Design the right-hand guide rail of a hot-swap drive carrier, which also holds the springs that take out its play. x runs from the drive's plug end, z from its base, depth from the outer face of the 1.0 mm steel side wall. The bay's groove is 3.7 mm deep from there, from z −0.8 to 14.8. Two bow springs of strip 3 × 0.15 mm lie at z 5.6, centred on x 35.8 and 70.5. Each bow is 25 mm long and 6.7 high when free, with flat ends that bring the spring to 30 mm; it has a 2.2 mm hole 14.5 mm behind the bow's middle, and lengthens forwards by up to 3.2 mm when pressed with about 2 N. A flat cable, 2.5 × 0.2 mm, runs along the wall at z 9.6. Screw heads 5.4 across sit at x 14 and 90.6, z 3. An earthing finger, 9 mm high about z 7.5, springs from x 102.4 and curls back to x 100.9; the front bezel, whose side stands 2.3 mm out, starts at x 106.6. V-0 is required, and 200,000 a year.

The springs decide the thickness: they must sink into the rail when the groove presses them, so I use 3.4 mm of the 3.7 mm. It is moulded in PC-ABS V0, parted on its inner face, where all the pockets open.

Each bow comes out through a window. Its tail sits on a 2 mm peg at the plug end, and its foot slides in a tunnel 1.6 mm deep that allows the 3.2 mm. The window's rear lip presses 0.2 mm into the bow so that it doesn't rattle. The two spring pegs and two more, at x 6 and 95.5, go through the wall and are heat-staked, so they hold springs and rail together.

A channel 2.7 mm wide covers the cable. More pockets along the lower edge core out the thick section. Notches 6.4 mm wide clear the screw heads. At the front the rail forks round the earthing finger with 0.3 mm above and below, thins to 2.0 mm, and ends 0.2 mm before the bezel. The nose tapers to enter the groove.

CAD program (FreeCAD, mm):

```python
"""Far (right-hand) rail, its pegs staked. y runs outwards from the drive's middle; the wall's outer face is at SKIN, y 35.975."""

import FreeCAD as App
import Part
from FreeCAD import Vector
from math import radians, sin, tan

DRIVE_W = 69.85
DRIVE_H = 15
SIDE, MID = DRIVE_W / 2, DRIVE_H / 2
MOUNT_X = (14, 90.6)
MOUNT_Z = 3
SHEET = 1
INSIDE, BULKHEAD = SIDE + 0.05, 101.4  # the coated drive slips in between the walls
SKIN = INSIDE + SHEET
NOSE, NOSE_L, LEAD_L = 0.8, 5, 2.5  # rails and walls ramp down to the plug end
PEG_D = 2
PEG_PLAY = 0.2
SINK = 0.5
FAR_T = 3.4
FAR_LOW = -0.6
FAR_H = 12.6
RAIL_TOP = 14.4
NOTCH_W = 6.4
BOW_X, BOW_Z, BOW_W, BOW_T, BOW_R, BOW_ANGLE = (35.8, 70.5), 5.6, 3, 0.15, 14, 55
BOW_L = 2 * (BOW_R + 1.2 + BOW_T) * sin(radians(BOW_ANGLE))
BOW_END, BOW_PEG, FOOT, FOOT_SLIDE = 1.5, 1.9, 1.5, 3.2  # a bow's tail rocks on a peg at its plug end; its foot slides forward
TUNNEL, BOW_LIP = 1.6, 1.9  # the window's rear lip presses 0.2 into the bow, so that it doesn't rattle
BOW_PEGS = [x - BOW_L / 2 - BOW_PEG for x in BOW_X]
FAR_PEGS = [(x, BOW_Z) for x in (6, *BOW_PEGS, 95.5)]
SIDE_FINGER_W = 9
BLOCK_Y = (22.3, 38.3)
BLOCK_X = 106.6
CABLE_W = 2.5
CABLE_Z = 9.6


def drafted(outline, depth, taper=1):
    """A solid from an outline on the rail's inner side, narrowing outwards (+y) with sharp corners."""
    tip = outline.makeOffset2D(-depth * tan(radians(taper)), join=2).Wires[0]
    tip = tip.translated(Vector(0, depth, 0))
    return Part.makeLoft([outline, tip], True, True)


def span(u0, u1, v0, v1, depth, taper=1):
    """A drafted room in the rail's inner side, by its limits."""
    inset = depth * tan(radians(taper))
    return Part.makeWedge(
        u0, SKIN, v0, v0 + inset, u0 + inset,
        u1, SKIN + depth, v1, v1 - inset, u1 - inset,
    )


def make_peg(diameter, grip, staked):
    """A peg along +z through the chassis; staked, it fills the countersink."""
    hole = (diameter + PEG_PLAY) / 2
    head = SINK * (hole ** 2 + hole * SINK + SINK ** 2 / 3) / (diameter / 2) ** 2  # the length of peg that makes the head
    peg = Part.makeCylinder(diameter / 2, grip - SINK + (0 if staked else head))
    if staked:
        peg = peg.fuse(Part.makeCone(hole, hole + SINK, SINK, Vector(0, 0, grip - SINK)))
    return peg


def on_skin(x, z):
    """A point on the rail's inner side."""
    return Vector(x, SKIN, z)


def rail_outline(rear, bottom, height, fork, end, low, high):
    """A rail's side view: a tapered nose, a low hump on top, notches for the screws, and a forked front end."""
    edges = []
    points = [
        on_skin(65, height),
        on_skin(rear + NOSE_L, height),
        on_skin(rear, height - NOSE),
        on_skin(rear, bottom + NOSE),
        on_skin(rear + LEAD_L, bottom),
    ]
    for x in MOUNT_X:
        left, right = on_skin(x - NOTCH_W / 2, MOUNT_Z), on_skin(x + NOTCH_W / 2, MOUNT_Z)
        points += [on_skin(x - NOTCH_W / 2, bottom), left]
        edges += Part.makePolygon(points).Edges
        edges.append(Part.Arc(left, on_skin(x, MOUNT_Z + NOTCH_W / 2), right).toShape())
        points = [right, on_skin(x + NOTCH_W / 2, bottom)]
    points += [
        on_skin(end, bottom),
        on_skin(end, low),
        on_skin(fork, low),
        on_skin(fork, high),
        on_skin(end, high),
        on_skin(end, RAIL_TOP),
        on_skin(95, RAIL_TOP),
        on_skin(91, height),
        on_skin(87, height),
    ]
    edges += Part.makePolygon(points).Edges
    edges.append(Part.Arc(on_skin(87, height), on_skin(76, height + 0.7), on_skin(65, height)).toShape())
    return Part.Wire(edges)


def far_rail_rooms():
    """Windows for the bows; tunnels for their tails and feet, coring and the cable's channel."""
    groove = (BOW_Z - BOW_W / 2 - 0.2, BOW_Z + BOW_W / 2 + 0.2)
    rooms = [span(-2, BULKHEAD, CABLE_Z - CABLE_W / 2 - 0.1, CABLE_Z + CABLE_W / 2 + 0.1, TUNNEL)]
    for peg, x in zip(BOW_PEGS, BOW_X):
        rooms.append(span(x - BOW_L / 2 + BOW_LIP, x + BOW_L / 2 + 0.3, *groove, FAR_T))
        rooms.append(span(peg - BOW_END - 0.4, x + BOW_L / 2 + FOOT + FOOT_SLIDE, *groove, TUNNEL))
    for start, end in ((NOSE_L - 1, MOUNT_X[0] - 4.6), (MOUNT_X[0] + 4.6, MOUNT_X[1] - 4.6), (MOUNT_X[1] + 4.6, 99)):
        rooms.append(span(start, end, FAR_LOW + 1.4, BOW_Z - BOW_W / 2 - 1.5, TUNNEL))
    return rooms[0].multiFuse(rooms[1:]).removeSplitter()


def upright(corners):
    """A prism along z, taller than the rail, from its corners in plan."""
    points = [Vector(x, y, -DRIVE_H) for x, y in corners]
    return Part.Face(Part.makePolygon(points + points[:1])).extrude(Vector(0, 0, 2 * DRIVE_H))


staked = True

rear, fork, end, gap = -1, 100.2, BLOCK_X - 0.2, SIDE_FINGER_W / 2 + 0.3
rail = drafted(rail_outline(rear, FAR_LOW, FAR_H, fork, end, MID - gap, MID + gap), FAR_T)

# the front steps in to the bezel's side, and the nose narrows
front = upright([(fork - 1.5, SKIN + FAR_T), (fork, BLOCK_Y[1] - 0.3), (end, BLOCK_Y[1] - 0.3), (end, SKIN + FAR_T)])
nose = upright([(rear, SKIN + FAR_T), (rear, SKIN + FAR_T - NOSE), (rear + LEAD_L, SKIN + FAR_T)])
rail = rail.cut(front).cut(nose).cut(far_rail_rooms())

peg = make_peg(PEG_D, TUNNEL + SHEET, staked)
peg.rotate(Vector(0, 0, 0), Vector(1, 0, 0), 90)
for x, z in FAR_PEGS:
    rail = rail.fuse(peg.translated(Vector(x, SKIN + TUNNEL, z)))

result = rail
Part.show(result)
```
